A keypad's circuit board lies in a pocket that rain can fill. Round the board, a rectangular wall hangs from the cover and ends 1.4 mm above the pocket's flat floor. Close that gap.

All sizes are from the rectangle's centre. The wall's lower end is 112.6 x 92.6 mm outside and 1.8 mm thick, with corners of about 3 mm radius. Screwed spacers fix the 1.4 mm, so the seal doesn't set it. Inside the wall, round spacers reach out to 50.8 mm in the long direction. Outside, hinge ribs begin at 58.9 mm on both long-direction sides.

Cover and floor are both ASA, and the cover comes off for repairs. Water stands in the pocket briefly before it drains. 30,000 a year.

With the gap fixed at 1.4 mm, thickness decides the squeeze: foam of 2 mm is pressed by 30 percent, enough to seal and little enough not to bow the cover. It is closed-cell, since water may stand against it, and self-adhesive, so it lies still on the floor while the cover comes down.

The frame is die-cut, 116 x 96 mm outside and 106 x 86 mm inside. Its 5 mm width gives the 1.8 mm wall at least 1.5 mm of foam on each side, so a slightly misplaced cover still lands on it.

The neighbours allow little more. Outside, the frame ends at 58 mm, 0.9 mm short of the hinge ribs. Inside it begins at 53 mm, clear of the spacers. It has no holes, because every screw lies within the sealed field.

CAD program (build123d, mm):

```python
"""Panel gasket."""

import math
from build123d import *

PANEL_WALL, PANEL_GASKET = (113, 93), (2, 1.4)  # the wall that seals the board in; its gasket, free and squeezed


def outline(points, r=0):
    """A polygon with its corners rounded."""
    turn = sum(a[0] * b[1] - a[1] * b[0] for a, b in zip(points, [*points[1:], points[0]]))
    face = Face(Wire.make_polygon(points if turn > 0 else points[::-1]))
    return face.fillet_2d(r, face.vertices()) if r else face


def rect(w, h, r=0, x=0, y=0):
    return outline([(x - w / 2, y - h / 2), (x + w / 2, y - h / 2), (x + w / 2, y + h / 2), (x - w / 2, y + h / 2)], r)


def tapered(face, height, draft):
    """An outline of lines and tangent arcs extruded up or down, its sides leaning in by the draft: planes and cones."""
    by, edges = abs(height) * math.tan(math.radians(draft)), face.outer_wire().order_edges()
    if len(edges) == 1:
        r, centre = edges[0].radius, edges[0].arc_center
        return Solid.make_cone(r, r - by, height, Plane(centre)) if height > 0 else Solid.make_cone(r - by, r, -height, Plane(centre + (0, 0, height)))
    left = lambda edge, at: Vector(0, 0, 1).cross(edge % at)
    inward = by if face.is_inside(edges[0] @ 0.5 + left(edges[0], 0.5) * 0.05) else -by
    raised = lambda point, a, b: point + (a + b) * (inward / (1 + a.dot(b))) + Vector(0, 0, height)
    corners = [raised(edge @ 0, left(before, 1), left(edge, 0)) for before, edge in zip([edges[-1], *edges], edges)]
    sides, top = [], []
    for edge, a, b in zip(edges, corners, [*corners[1:], corners[0]]):
        if edge.geom_type == GeomType.LINE:
            top.append(Edge.make_line(a, b))
            sides.append(Face(Wire.make_polygon([edge @ 0, edge @ 1, b, a])))
        else:
            top.append(Edge.make_three_point_arc(a, raised(edge @ 0.5, left(edge, 0.5), left(edge, 0.5)), b))
            axis = Axis(edge.arc_center, (edge @ 0 - edge.arc_center).cross(edge % 0))
            sides.append(Face.revolve(Edge.make_line(edge @ 0, a), math.degrees(edge.length / edge.radius), axis))
    return Solid(Shell([face, *sides, Face(Wire(top))])).fix()


def prism(sketch, z0, z1, draft=0, on=Plane.XY):
    """A sketch, or a list of them, extruded from z0 to z1, narrowing on the way by the draft."""
    if isinstance(sketch, list):
        return [prism(face, z0, z1, draft, on) for face in sketch]
    return on.offset(z0) * tapered(sketch, z1 - z0, draft) if draft else on.offset(min(z0, z1)) * Solid.extrude(sketch, (0, 0, abs(z1 - z0)))


def pad(sketch, z0, z1, draft=0, on=Plane.XY):
    add(prism(sketch, z0, z1, draft, on))


def pocket(sketch, z0, z1, draft=0, on=Plane.XY):
    add(prism(sketch, z0, z1, draft, on), mode=Mode.SUBTRACT)


with BuildPart() as part:
    pad(rect(PANEL_WALL[0] + 3, PANEL_WALL[1] + 3, 4), 0, PANEL_GASKET[0])
    pocket(rect(PANEL_WALL[0] - 7, PANEL_WALL[1] - 7, 2), 0, PANEL_GASKET[0])

result = part.part
```
